At the tip of each drone arm, a motor's thrust has to get into a thin tube. Measure from the rotor's upright axis and the tube's level axis. The tube is 40 mm outside with a 0.5 mm wall, and ends 54 mm short of the rotor. The motor stands on a thin round plate whose underside is 2 mm above the tube's axis. Its screws, four M4 on a 32 mm circle or four M3 on a 30 mm circle, pass through plate and mount, and its shaft end needs a 22 mm hole. The M4 holes lie at 45 degrees to the arm, the M3 holes along and across it. Two 2.5 mm flush rivets, 21.5 mm either side of the rotor's axis along the arm, hold the plate to the mount. Wires leave the tube through a grommet for a 16 mm hole in a 1.5 mm panel, and rise through a 40 mm notch in the plate, centred 46.5 mm from the rotor toward the arm. Thrust reaches 120 N, and the rotor must stand upright. A fairing leaves about 44 mm of height round the tube. Yearly need: 1,200.

The thrust acts 54 mm beyond the tube's end, so the mount is a short cantilever with an open middle for the wires. I mill it from 6061-T6 round bar of the tube's own 40 mm, so it fits inside the fairing.

An 18 mm plug, 38.6 mm across, is bonded into the tube. Behind it stands a 1.5 mm bulkhead with the grommet's hole. Two ribs, 1.5 mm thick and 12.5 deep, run along the edges of the plate's notch. At the bulkhead they carry 120 N x 52.5 mm = 6.3 N m over 78 mm³, or 81 MPa. They taper out toward the motor's screws, into a 2 mm hub, 37 mm wide, which gives the plate a level seat.

The plug is hollow, with a flat pad 3.3 mm thick along its bottom. Two M2.5 screws from below thread into it, fix the rotor's axis upright and hold the mount if the bond fails.

The part in CadQuery (millimetres):

```python
"""Motor mount. Takes the motor's screws straight into the tube: plug, bulkhead, two ribs and a hub under the plate."""

import math

import cadquery as cq

RAW_GLUE = 0.2  # bond line on the raw tube
SUNK_RIVET = 2.5
RIVET_PLAY = 0.1
THIN = 0.8  # wall of the plug
RADIAL_SCREW = 2.5
RADIAL_SCREW_L = 4  # set in the wet adhesive; the tips end flush in the cable way
TUBE_D, TUBE_WALL = 40, 0.5
TUBE_END = -54  # from the rotor's axis
POD_D = 107
LEAD_HOLE = 16
GROMMET_PANEL = 1.5
PLATE_T, PLATE_TOP = 2, 4
PLATE_RIVET_X = 21.5  # two flush rivets hold it to the mount
PLATE_CENTRE_D = 22
PLATE_NOTCH_D, PLATE_NOTCH_AT = 40, 46.5  # for the motor's leads and its cooling air
MOTOR_HOLES = [(4.2, 32, (45, 135, 225, 315)), (3.2, 30, (0, 90, 180, 270))]  # hole, circle, angles from the arm: M4 and M3 motor patterns
MOUNT_PLUG_L, MOUNT_PLUG_R, MOUNT_LEAD = 18, 6.5, 0.3
MOUNT_SCREWS = (-61, -68)  # from below, inside the fairing: they clock the mount and keep it in
HUB_T, HUB_W, HUB_FLARE, HUB_CORNER, HUB_NOSE_W = 2, 37, (-16, -6), 13, 8
RIB_T, RIB_Y, RIB_BOTTOM = 1.5, 17, -10.5  # the ribs start inside the plate's notch, and run on under the plate
RIB_TAPER = (-18, -4)  # they pass beside the inner M4 screws, and run out short of the M3 screws beside the rotor's axis
CUTTER_R = 3.2  # inside corners of milled pieces
SPIGOT_SLEEVE_D = TUBE_D - 2 * (TUBE_WALL + RAW_GLUE)

SPIGOT_BORE = TUBE_D - 2 * RADIAL_SCREW_L
HUB_TOP, BULKHEAD, HUB_END = PLATE_TOP - PLATE_T, TUBE_END + GROMMET_PANEL, PLATE_NOTCH_AT - PLATE_NOTCH_D / 2
PLATE_RIVETS = [(x, 0) for x in (-PLATE_RIVET_X, PLATE_RIVET_X)]


def motor_holes(patterns):
    return [
        (d, [(circle / 2 * math.cos(math.radians(angle)), circle / 2 * math.sin(math.radians(angle))) for angle in angles])
        for d, circle, angles in patterns
    ]


def hub_blank():
    """The mount seen from above, from behind the bulkhead to the nose."""
    side = [(TUBE_END, TUBE_D), (BULKHEAD, TUBE_D), (BULKHEAD, RIB_Y), (HUB_FLARE[0], RIB_Y), (HUB_FLARE[1], HUB_W / 2), (HUB_CORNER, HUB_W / 2), (HUB_END, HUB_NOSE_W / 2)]
    return (
        cq.Workplane("XY", origin=(0, 0, RIB_BOTTOM))
        .polyline([(x, -y) for x, y in side] + side[::-1])
        .close()
        .extrude(HUB_TOP - RIB_BOTTOM)
        .edges("|Z")
        .filter(lambda e: abs(e.Center().y) < TUBE_D / 2)
        .fillet(CUTTER_R)
    )


def hub_window():
    """Between the ribs, under the plate's notch: the leads come up here."""
    y = RIB_Y - RIB_T
    x = -PLATE_NOTCH_AT + math.sqrt((PLATE_NOTCH_D / 2) ** 2 - y**2)
    return (
        cq.Workplane("XY", origin=(0, 0, RIB_BOTTOM))
        .moveTo(BULKHEAD, -y)
        .lineTo(x, -y)
        .threePointArc((-PLATE_NOTCH_AT + PLATE_NOTCH_D / 2, 0), (x, y))
        .lineTo(BULKHEAD, y)
        .close()
        .extrude(HUB_TOP - RIB_BOTTOM)
        .edges("|Z")
        .fillet(CUTTER_R)
    )


def plug_hollow():
    """The plug's bore, with a flat pad for the screws along its bottom."""
    r = SPIGOT_SLEEVE_D / 2 - THIN
    pad = math.sqrt(r**2 - (SPIGOT_BORE / 2) ** 2)
    return (
        cq.Workplane("YZ", origin=(TUBE_END, 0, 0))
        .moveTo(-pad, -SPIGOT_BORE / 2)
        .threePointArc((0, r), (pad, -SPIGOT_BORE / 2))
        .close()
        .extrude(-MOUNT_PLUG_L)
        .edges("|X")
        .fillet(MOUNT_PLUG_R)
    )


under = HUB_TOP - HUB_T
between_ribs = cq.Workplane("XY", origin=(-PLATE_NOTCH_AT, 0, under - TUBE_D)).box(
    POD_D, 2 * (RIB_Y - RIB_T), TUBE_D, centered=(False, True, False)
)
rib_ends = (
    cq.Workplane("XZ")
    .polyline([(RIB_TAPER[0], RIB_BOTTOM), (POD_D, RIB_BOTTOM), (POD_D, under), (RIB_TAPER[1], under)])
    .close()
    .extrude(TUBE_D, both=True)
)
tube_end = cq.Workplane("YZ", origin=(TUBE_END, 0, 0))
round_bar = tube_end.circle(TUBE_D / 2).extrude(POD_D)  # it is cut from round bar
bulkhead = tube_end.circle(TUBE_D / 2).extrude(GROMMET_PANEL)
plug = (
    tube_end.circle(SPIGOT_SLEEVE_D / 2)
    .extrude(-MOUNT_PLUG_L)
    .faces("<X")
    .chamfer(MOUNT_LEAD)
    .cut(plug_hollow())
)
lead_hole = tube_end.circle(LEAD_HOLE / 2).extrude(2 * GROMMET_PANEL)
screw_holes = (
    cq.Workplane("XY", origin=(0, 0, -SPIGOT_SLEEVE_D / 2))
    .pushPoints([(x, 0) for x in MOUNT_SCREWS])
    .circle(RADIAL_SCREW / 2)
    .extrude(RADIAL_SCREW_L)
)

mount = (
    hub_blank()
    .cut(hub_window())
    .cut(between_ribs)
    .cut(rib_ends)
    .intersect(round_bar)
    .union(bulkhead)
    .union(plug)
    .cut(lead_hole)
)
for d, places in [(PLATE_CENTRE_D, [(0, 0)]), (SUNK_RIVET + RIVET_PLAY, PLATE_RIVETS), *motor_holes(MOTOR_HOLES)]:
    mount = mount.copyWorkplane(cq.Workplane("XY", origin=(0, 0, HUB_TOP))).pushPoints(places).hole(d)

result = mount.cut(screw_holes)
```
